A round signal lamp shows through a Ø5.1 hole in an instrument's top cover and is lit by one small LED on the board beneath. Taking the board's top as zero, the cover runs from 5.8 to 8.35 mm, and the lens has to end flush with it, surround the LED without touching the board, and not come out upwards. Expect damp wiping, rooms up to 60 °C and 4,000 pieces a year.

The LED needs a hollow foot and the cover a closed, flush top, which makes a small thimble. That shape suits moulding, in PC, which is tough and stands the wiping.

The top is Ø4.8 tapering to 4.7, so it passes the Ø5.1 hole freely. Below the cover the lens widens to Ø6; this 0.6 mm shoulder rests on the cover's underside, where it is bonded, and stops it coming out.

It is 7.95 mm tall and so hangs 0.4 mm clear of the board. The inside tapers from Ø4 at the foot, which surrounds the LED, to Ø2.4 under a 1.3 mm top. The taper releases the core and keeps the walls between about 1 and 1.7 mm, thin enough to mould without sink marks.

The model, in OpenSCAD:

```openscad
// Lamp lens. z = 0 is its foot, 0.4 mm above the board's top.

$fn = 96;

HEIGHT = 98;
FILM_T = 0.25;
CAP_T = 2.3;
CAP_TOP = HEIGHT - FILM_T;
CAP_Z = CAP_TOP - CAP_T;
LAMP_D = 4.8;
SWITCH_H = 8;
KEY_PLAY = 0.1;
DISPLAY_TOP = CAP_TOP - KEY_PLAY - SWITCH_H;
LAMP_Z = DISPLAY_TOP + 0.4;

shoulder = CAP_Z - LAMP_Z;
top = HEIGHT - LAMP_Z;

// Half section of a round piece, from (diameter, z) corners.
module half_section(corners) {
    polygon([for (c = corners) [c[0] / 2, c[1]]]);
}

rotate_extrude()
    half_section([
        [4, 0],
        [LAMP_D + 1.4, 0],
        [LAMP_D + 1.4, 1],
        [LAMP_D + 1.2, shoulder],
        [LAMP_D, shoulder],
        [LAMP_D - 0.1, top],
        [0, top],
        [0, top - 1.3],
        [2.4, top - 1.3]
    ]);
```
